- Locks a drone's folding arm straight. Crews turn it by hand, often in gloves.
- Positions run outward from the joint's face along the arm.
- Hub side: an M48 x 1.5 outside thread from -18 to 0 mm.
- Arm side: a flange 45.8 mm across, from 0 to 21 mm, then a body of 42 mm. A rubber ring sits on that body at 23 to 25 mm and should be squeezed lightly.
- Opened, the piece stays on the arm. Rivet heads at 75 mm are its end stop, and its inner end must be able to reach 11 mm, so that the hinge is free.
- Thrust closes the joint by itself. A 3 g landing tries to open it: 1.7 kg of arm, 0.4 m out, gives 20 N m, or about 530 N at the flange's top.
- Dust and rain splashes. 1,800 a year.

The load is small, 530 N, so 6061 is enough. The piece is turned from tube, which wastes little metal, and hard anodised because its thread is worked every day.

At one end is 15 mm of M48 x 1.5 thread. At the other, a lip closes to 42.2 mm and draws the flange against the hub's half. Between them the bore is 46 mm, just over the flange. The lip also covers the rubber ring, whose friction keeps the collar from shaking loose.

The collar is 46 mm long. That leaves 48 mm of slide before the rivet heads, where 30 free the hinge.

Fourteen round flutes of 4 mm radius give gloved fingers a grip. They stop short of the inner end, where a full rim of 55 mm stiffens the mouth of the thread. Under the flutes at least 1.4 mm of wall remains.

CAD program (OpenSCAD, mm):

```openscad
// Lock collar.

$fn = 96;
eps = 0.01;

FLANGE_END = 21;
COLLAR_OUT = [[26.5, -19], [27.5, -18], [27.5, -14.5], [26.8, -13.8], [26.8, 20], [24, 26], [23, 27]];
COLLAR_IN = [[24.5, -19], [24, -18.5], [24, -4], [24.2, -4], [24.2, 0.5], [23, 0.5], [23, FLANGE_END], [21.6, FLANGE_END], [21.1, 21.5], [21.1, 27]];
FLUTES = 14;
FLUTE_D = 8;
FLUTE_ROOT_R = 25.6;
FLUTE_START = -13.5;

function reverse(points) = [for (i = [len(points) - 1 : -1 : 0]) points[i]];

// What a turned piece is revolved from.
module half_section(outside, inside) {
    polygon(concat(outside, reverse(inside)));
}

module flutes() {
    height = COLLAR_OUT[len(COLLAR_OUT) - 1][1] - FLUTE_START;
    for (i = [0 : FLUTES - 1])
        rotate([0, 0, i * 360 / FLUTES])
            translate([FLUTE_ROOT_R + FLUTE_D / 2, 0, FLUTE_START])
                cylinder(d = FLUTE_D, h = height + eps);
}

difference() {
    rotate_extrude($fn = 192)
        half_section(COLLAR_OUT, COLLAR_IN);
    flutes();
}
```
